Needed: 30,000 lids a year for a board-game tray. The lid closes the tray from above and, turned over, clips beneath it during play. Datum: centre of the panel's tray-side face, z toward the tray.

- The tray is 29 mm high and lands on the panel either way up. The table is then at z = 29 when shut.
- Tray walls: outsides up to 152.7 and 102.7 mm from the centre, 1 mm more over the middle 44 mm, running out at 76 mm.
- Ten beads at z = 14.5, 19 mm long, 3.9 mm high at the lid's face: at 0 and ±115 mm on long sides, ±64 mm on short ones. Crests at 154.35 and 104.35 mm; the middle ones 1 mm further out. Both flanks slope 40° from the upright.
- Corner posts: 14 mm along each side, outline 312 x 212 mm, radius 6, with a step 1 mm wide and 2 mm high.
- The next tray's plinth, 294 x 194 x 1 mm, must not slide off.
- It carries 13.6 N hanging, opens by hand 1,000 times, and shows the contents.
- Mould slides draw outward only.

Bumps inside the lid would need inward lifters, so the beads catch in windows through its sides. Outward slides form these, 21 x 4 mm and widening outward.

Clarified PP, injection moulded, flexes well and should let the contents show. Four flaps rise from a 2 mm panel and stop short of the posts, so each bends alone. They are 2.34 mm thick and clear the walls by at least 0.7 mm. Snapping over a bead strains them, even on a rigid panel, by only 1.5 x 2.34 x 0.8 / 16.5² = 1.0%; latched, they rest unstrained.

The flaps are 28.8 mm high, which keeps them 0.2 mm off the table. Their inner edges are rounded to ride up the beads. At mid-side they are hollowed by 1 mm for the tray's thicker wall, and dip by 2.5 mm for a fingertip. This cuts the round away at the two middle beads, whose own slopes must lift a square edge.

The panel's tighter corners stand 2 mm out over the posts' steps as thumb holds. A ridge on its outer face, 1 mm high, surrounds the next tray's plinth with 0.8 mm of play.

CAD program (FreeCAD, mm):

```python
"""Lid. Here z = 0 is the ridge's outer face, so the brief's datum is at z = 3; z points toward the tray in both."""

import FreeCAD as App
import Part
from FreeCAD import Vector
from math import atan2, cos, degrees, radians, sin, tan

LENGTH, WIDTH, CORNER_RADIUS = 312, 212, 6
DRAFT = 0.5                             # base and lid
FLOOR_TOP = 3                           # of the base's floor, and of the lid's panel
PLINTH_HEIGHT = 1                       # the base's plinth nests in the lid's ridge when boxes are stacked
PLINTH_LENGTH, PLINTH_WIDTH = 294, 194
RIDGE_WALL, RIDGE_PLAY = 1.2, 0.8
ROOT_FILLET = 0.5                       # where plinth, ridge and flaps meet a floor
DIMPLE_D, DIMPLE_SLOPE = 6, 20          # each gate's stub lies in a dimple, clear of the table
LID_DIMPLE = 0.4
INSIDE_LENGTH, INSIDE_WIDTH, INSIDE_DEPTH = 302, 202, 26
BASE_HEIGHT = FLOOR_TOP + INSIDE_DEPTH
HEIGHT = FLOOR_TOP + BASE_HEIGHT        # with the lid above or below
WALL = 1.5
POST = 14
CATCH_HEIGHT = BASE_HEIGHT / 2
LONG_CATCHES, SHORT_CATCHES = (-115, 0, 115), (-64, 64)
SLOT_LENGTH, SLOT_HEIGHT, SLOT_DRAFT = 21, 4, 15            # at the flap's inner face
FLAP_TOP = HEIGHT - 0.2                 # the flaps stay off the table as the lid is pressed shut
PANEL_CORNER, PANEL_ROUND = 3, 1        # the panel's corners stand out over the posts, as thumb holds
LID_PLAY, FLAP_END_PLAY = 0.7, 0.8      # a side, to walls and posts, for the scatter of two long mouldings; the beads' ramps centre the lid
FLAP_CORNER, LEAD_ROUND = 3, 0.4        # the round inside the edge rides up the beads, save the two middle ones
FLAP_ROUND = 1.8                        # a broad, rounded edge in place of an inward lip, which needs lifters that the moulds here lack
SCALLOP_LENGTH, SCALLOP_FLAT = 76, 44   # at the middle of each flap, for the fingertips
SCALLOP_BLEND = 60
SCALLOP_DEPTH, DIP_DEPTH = 1, 2.5


def lean(height, angle=DRAFT):
    """How far a drafted face moves sideways over a height."""
    return height * tan(radians(angle))


def side(angle, across, along, catches):
    """One side's frame (origin on the inside of the base's wall, x outward), its length between the posts, and its catches."""
    turn = App.Placement(Vector(0, 0, 0), App.Rotation(Vector(0, 0, 1), angle))
    frame = turn * App.Placement(Vector(across / 2, 0, 0), App.Rotation())
    return frame, along - 2 * POST, [
        frame * App.Placement(Vector(SCALLOP_DEPTH if y == 0 else 0, y, 0), App.Rotation()) for y in catches]


SIDES = {
    "right": side(0, INSIDE_LENGTH, WIDTH, SHORT_CATCHES),
    "back": side(90, INSIDE_WIDTH, LENGTH, LONG_CATCHES),
    "left": side(180, INSIDE_LENGTH, WIDTH, SHORT_CATCHES),
    "front": side(270, INSIDE_WIDTH, LENGTH, LONG_CATCHES),
}
CATCHES = [catch for _, _, catches in SIDES.values() for catch in catches]
WALL_OUT = WALL + lean(INSIDE_DEPTH)    # outside of the wall at the height of the posts
FLAP_IN = WALL_OUT + LID_PLAY           # inside of a flap at its root
FLAP_OUT = (LENGTH - INSIDE_LENGTH) / 2                     # its outside where it is widest, flush with the posts
FLAP_WIDEST = FLAP_TOP - FLAP_ROUND
SLOT_MOUTH = FLAP_IN + lean(CATCH_HEIGHT)


def arc(x, y, z, radius, start, end):
    """A level arc round a centre, from one angle to another."""
    points = [
        Vector(x + radius * cos(radians(a)), y + radius * sin(radians(a)), z)
        for a in (start, (start + end) / 2, end)
    ]
    return Part.Arc(*points).toShape()


def outline(arcs, corners=()):
    """A closed wire of arcs joined by lines, the last of which runs through the corners."""
    edges = [arcs[0]]
    for before, after in zip(arcs, arcs[1:]):
        edges += [Part.makeLine(before.Vertexes[-1].Point, after.Vertexes[0].Point), after]
    closing = Part.makePolygon([arcs[-1].Vertexes[-1].Point, *corners, arcs[0].Vertexes[0].Point])
    return Part.Wire(edges + closing.Edges)


def rounded(length, width, radius, z):
    """A rectangle with rounded corners."""
    x, y = length / 2 - radius, width / 2 - radius
    return outline([
        arc(x, y, z, radius, 0, 90),
        arc(-x, y, z, radius, 90, 180),
        arc(-x, -y, z, radius, 180, 270),
        arc(x, -y, z, radius, 270, 360),
    ])


def dimple(z, depth):
    """The hollow round a gate, in an underside at that height."""
    return Part.makeCone(DIMPLE_D / 2 + lean(depth, 90 - DIMPLE_SLOPE), DIMPLE_D / 2, depth, Vector(0, 0, z))


def scallop(face, span):
    """The space outside a flap's inner face, which is at x = face at its root and lies further out in the middle."""
    end = span / 2
    slope = degrees(atan2(SCALLOP_DEPTH, (SCALLOP_LENGTH - SCALLOP_FLAT) / 2))
    tangent = lean(SCALLOP_BLEND, slope / 2)
    outer_x, outer_y = face + SCALLOP_BLEND, SCALLOP_LENGTH / 2 + tangent
    inner_x, inner_y = face + SCALLOP_DEPTH - SCALLOP_BLEND, SCALLOP_FLAT / 2 - tangent
    sections = []
    for z in (FLOOR_TOP, HEIGHT):
        inset = lean(z - FLOOR_TOP)
        sections.append(outline(
            [
                arc(outer_x, -outer_y, z, SCALLOP_BLEND - inset, 180, 180 - slope),
                arc(inner_x, -inner_y, z, SCALLOP_BLEND + inset, -slope, 0),
                arc(inner_x, inner_y, z, SCALLOP_BLEND + inset, 0, slope),
                arc(outer_x, outer_y, z, SCALLOP_BLEND - inset, 180 + slope, 180),
            ],
            [
                Vector(face + inset, end, z), Vector(face + POST, end, z),
                Vector(face + POST, -end, z), Vector(face + inset, -end, z),
            ],
        ))
    return Part.makeLoft(sections, True, True)


def flap(span):
    """One side of the lid, without its slots."""
    end = span / 2 - FLAP_END_PLAY
    tip = end - lean(FLAP_TOP - FLOOR_TOP)

    profile = [
        (FLAP_IN, FLOOR_TOP), (FLAP_OUT - lean(FLAP_WIDEST - FLOOR_TOP), FLOOR_TOP),
        (FLAP_OUT + lean(FLAP_ROUND), FLAP_TOP), (FLAP_IN + lean(FLAP_TOP - FLOOR_TOP), FLAP_TOP),
    ]
    points = [Vector(x, -span / 2, z) for x, z in profile]
    leaf = Part.Face(Part.makePolygon(points + points[:1])).extrude(Vector(0, span, 0))
    leaf = leaf.makeFillet(FLAP_ROUND, [max(leaf.Edges, key=lambda e: e.CenterOfMass.x)])
    top_edges = [e for e in leaf.Edges if abs(e.CenterOfMass.z - FLAP_TOP) < 0.001]
    leaf = leaf.makeFillet(LEAD_ROUND, [min(top_edges, key=lambda e: e.CenterOfMass.x)])

    dip = Part.Arc(
        Vector(0, -SCALLOP_LENGTH / 2, FLAP_TOP),
        Vector(0, 0, FLAP_TOP - DIP_DEPTH),
        Vector(0, SCALLOP_LENGTH / 2, FLAP_TOP),
    ).toShape()
    rim = Part.makePolygon([
        Vector(0, SCALLOP_LENGTH / 2, FLAP_TOP),
        Vector(0, tip, FLAP_TOP),
        Vector(0, end, FLOOR_TOP),
        Vector(0, -end, FLOOR_TOP),
        Vector(0, -tip, FLAP_TOP),
        Vector(0, -SCALLOP_LENGTH / 2, FLAP_TOP),
    ])
    face = Part.Face(Part.Wire([dip] + rim.Edges)).extrude(Vector(POST, 0, 0))
    corners = [
        e for e in face.Edges
        if e.BoundBox.XLength > POST / 2
        and e.CenterOfMass.z > FLOOR_TOP + 1 and abs(e.CenterOfMass.y) > SCALLOP_LENGTH
    ]
    face = face.makeFillet(FLAP_CORNER, corners)
    blends = [
        e for e in face.Edges
        if e.BoundBox.XLength > POST / 2 and abs(e.CenterOfMass.y) < SCALLOP_LENGTH
    ]
    face = face.makeFillet(SCALLOP_BLEND, blends)
    return leaf.common(face).common(scallop(FLAP_IN, span))


def slot(reach=FLAP_OUT):
    """One window for a bead; it widens toward the outside."""
    depth = reach - (SLOT_MOUTH - lean(SLOT_HEIGHT))
    widening = 2 * lean(depth, SLOT_DRAFT)
    z = FLOOR_TOP + CATCH_HEIGHT
    sections = []
    for x, extra in ((reach - depth, 0), (reach, widening)):
        dy, dz = (SLOT_LENGTH + extra) / 2, (SLOT_HEIGHT + extra) / 2
        sections.append(Part.makePolygon([
            Vector(x, -dy, z - dz), Vector(x, dy, z - dz), Vector(x, dy, z + dz),
            Vector(x, -dy, z + dz), Vector(x, -dy, z - dz),
        ]))
    return Part.makeLoft(sections, True, True)


def lid_body(z_from, z_to):
    """The drafted outside of panel and flaps between two heights."""
    sections = []
    for z in (z_from, z_to):
        inset = lean(FLAP_WIDEST - z)
        sections.append(rounded(LENGTH - 2 * inset, WIDTH - 2 * inset, PANEL_CORNER - inset, z))
    return Part.makeLoft(sections, True, True)


def plinth(play):
    """The plinth's block, larger by the play on every side."""
    plan = rounded(PLINTH_LENGTH + 2 * play, PLINTH_WIDTH + 2 * play, CORNER_RADIUS + play, 0)
    return Part.Face(plan).extrude(Vector(0, 0, PLINTH_HEIGHT))


lid = lid_body(PLINTH_HEIGHT, FLOOR_TOP)
lid = lid.makeFillet(PANEL_ROUND, [e for e in lid.Edges if e.CenterOfMass.z < PLINTH_HEIGHT + 0.1])

# Stacking ridge
lid = lid.fuse(plinth(RIDGE_PLAY + RIDGE_WALL).cut(plinth(RIDGE_PLAY))).removeSplitter()
ridge_x = PLINTH_LENGTH / 2 + RIDGE_PLAY + RIDGE_WALL + 1
ridge_y = PLINTH_WIDTH / 2 + RIDGE_PLAY + RIDGE_WALL + 1
ridge_root = [
    e for e in lid.Edges
    if abs(e.CenterOfMass.z - PLINTH_HEIGHT) < 0.1
    and abs(e.CenterOfMass.x) < ridge_x and abs(e.CenterOfMass.y) < ridge_y
]
lid = lid.makeFillet(ROOT_FILLET, ridge_root).cut(dimple(PLINTH_HEIGHT, LID_DIMPLE))

# Flaps
for frame, span, _ in SIDES.values():
    lid = lid.fuse(flap(span).transformed(frame.toMatrix()))
lid = lid.removeSplitter()
floor = min(lid.Faces, key=lambda f: f.CenterOfMass.distanceToPoint(Vector(0, 0, FLOOR_TOP)))
lid = lid.makeFillet(ROOT_FILLET, [e for e in floor.Edges if e.Length > SCALLOP_FLAT])
window = slot()
for catch in CATCHES:
    lid = lid.cut(window.transformed(catch.toMatrix()))

result = lid
Part.show(result)
```
